Two per robot, 40 a year: a housing that carries a drive wheel's axle, so that the gearhead behind it bears no weight.

z runs from the gearhead's face toward the wheel. On that face lies a 6.35 mm arm plate with a 56.6 mm hole. Four M6 screws on a 104 mm circle, at 45 degrees, come through gearhead and plate and end at z = 15.

The axle brings two 6005 bearings, 47 mm outside and 12 mm wide, at z = 10 to 22 and 32 to 44, with loose spacer rings of 46.94 mm before and between them. They are pressed on the axle, so their outer rings must slide in your part. The first spacer is 9.75 mm long, which leaves the bearings 0.25 mm of end play. Its 41 mm bore takes the gearhead's pilot, 40.95 mm across and 3 mm high. A 30 x 42 x 7 mm seal follows on the wheel side. The axle's 64 mm flange begins at z = 56.

The wheel's middle is at z = 70. Hard braking loads it with 262 N upward and 157 N backward. Floors may be damp.

The two bearing seats must share one axis with the gearhead, or the axle will load the gearhead's shaft. That points to turning, with all seats cut in one chucking. The bores therefore step down from the arm side: 47.01 mm for the bearings, 42 mm for the seal, 31 mm at the nose. The spigot and flange face are cut in the same setting. The gearhead's pilot sits in the first spacer, and that spacer in the bearing bore, which holds the two axes within 0.025 + 0.035 = 0.06 mm. The spigot, with 0.6 mm of play in the arm plate, could not do that. The gearhead's shaft has only 0.01 mm of play all round in the axle, so the four screws must be tightened last, with the shaft in the axle: it then draws the gearhead true within those 0.06 mm.

The load is 305 N at z = 70. With bearing centres at 16 and 38, the outer one takes 305 x 54 / 22 = 750 N, which is little for a 6005 or for 6061 aluminium. The 62 mm nose leaves 7.5 mm of wall round the bearings and ends at z = 54, 2 mm short of the axle's flange.

A 56 mm spigot fits the arm plate's hole. The flange is 120 mm across and 10 mm thick, tapped M6, so the screws from the gearhead clamp all three parts with 8.6 mm of thread. No nuts are needed on the wheel side.

The spigot begins at z = 0.5 and is 5.85 mm long, 0.5 mm less than the plate is thick. Rolled plate can be 0.25 mm thin; a spigot of the full 6.35 mm would then meet the gearhead first, and leave the arm plate loose by up to that much. The plate alone thus sets the room for the first spacer, and one 0.25 mm thin would use up the bearings' end play: 10 - 0.25 - 9.75 = 0. So the spacer's designer is asked to shorten it by 0.25 mm, to 9.5 mm. That leaves 0.25 mm of end play with such a plate, and 0.5 mm with one of full thickness.

The part in build123d (millimetres):

```python
"""Bearing housing."""

import math
from build123d import *

THICK = 6.35
GEAR_BOLT_R = 52
RING_L = 10
BEARING_W = 12
CUT = Mode.SUBTRACT
ON_FLOOR = (Align.CENTER, Align.CENTER, Align.MIN)


def polar(r, degrees):
    return r * math.cos(math.radians(degrees)), r * math.sin(math.radians(degrees))


def circle_of(r, count, first=0):
    return [polar(r, first + 360 * k / count) for k in range(count)]


def posts(points, d, z0, z1, mode=Mode.ADD):
    with Locations(*[(x, y, z0) for x, y in points]):
        Cylinder(d / 2, z1 - z0, align=ON_FLOOR, mode=mode)


def outline(points, r=0):
    """A polygon, anticlockwise; a third number in a point rounds that corner, r all others."""
    if sum(a[0] * b[1] - b[0] * a[1] for a, b in zip(points, points[1:] + points[:1])) < 0:
        points = points[::-1]
    with BuildSketch() as sketch:
        Polygon(*[p[:2] for p in points], align=None)
        for p in points:
            if radius := p[2] if len(p) > 2 else r:
                fillet(sketch.vertices().sort_by_distance((*p[:2], 0))[0], radius)
    return sketch.sketch


def spun(profile, mode=Mode.ADD):
    """Revolves (radius, z) points about Z."""
    revolve(Plane.XZ * outline(profile), Axis.Z, mode=mode)


BEARING_END = 2 * (RING_L + BEARING_W)
SEAT_R = 47.01 / 2
SPIGOT_GAP = 0.5  # keeps the spigot off the gearhead, so that the screws clamp even a thin arm plate
HOUSING = [(27.5, SPIGOT_GAP), (28, SPIGOT_GAP + 0.5), (28, THICK), (60, THICK), (60, THICK + 10), (31, THICK + 10), (31, BEARING_END + 9), (30, BEARING_END + 10)]
HOUSING_BORE = [(24, SPIGOT_GAP), (SEAT_R, SPIGOT_GAP + 1), (SEAT_R, BEARING_END), (21.5, BEARING_END), (21, BEARING_END + 1), (21, BEARING_END + 8), (15.5, BEARING_END + 8), (15.5, BEARING_END + 10)]

with BuildPart() as part:
    spun(HOUSING + HOUSING_BORE[::-1])
    posts(circle_of(GEAR_BOLT_R, 4, 45), 6, THICK, THICK + 10, CUT)

result = part.part
```
